- Keeps a gripper finger parallel: it forms one side of a parallelogram whose other side is a 30 mm crank.
- Datum: the pivot on the gripper's frame.
- Pivots: an M3 screw at the datum and another 30 mm away, in the finger.
- Two links work side by side on each finger, one on each face.
- The crank lies in the same layer as one of them. Its edge comes within 4.1 mm of the frame pivot's centre.
- Load: 160 N pull for each pair when the gripper servo stalls on a gripped block, so 80 N a link.
- Motion: swings through 62° at up to 375°/s, in a dry room.
- Any play at the pivots shows up as tilt at the finger.
- 4,000 a year.

Only the distance between the holes really matters here. Both eyes are reamed to 3.05 mm at 30 mm centres after the outline is laser-cut.

The eyes are 7.5 mm across. That leaves 2.2 mm of metal round the hole and just passes the crank, by about 0.3 mm.

Between the eyes the link narrows to 3.4 mm. The load is a pull, so the slim bar cannot buckle: 80 / (3.4 × 3) = 8 MPa in 3 mm 5052-H32. Fillets of 1.5 mm join bar and eyes. The link is the same from either side and end, so it cannot be fitted the wrong way round.

CAD program (CadQuery, mm):

```python
"""Guide link."""

import cadquery as cq

M3_FIT = 3.05
JAW_T = 3
CRANK_L = 30
LINK_EYE = 7.5
LINK_W = 3.4

eyes = [(0, 0), (CRANK_L, 0)]

link = (
    cq.Workplane("XY")
    .box(CRANK_L, LINK_W, JAW_T, centered=(False, True, False))
    .union(cq.Workplane("XY").pushPoints(eyes).circle(LINK_EYE / 2).extrude(JAW_T))
    .edges("|Z")
    .filter(lambda e: abs(abs(e.Center().y) - LINK_W / 2) < 0.01)
    .fillet(1.5)
    .faces(">Z")
    .workplane(origin=(0, 0, 0))
    .pushPoints(eyes)
    .hole(M3_FIT)
)

result = link
```
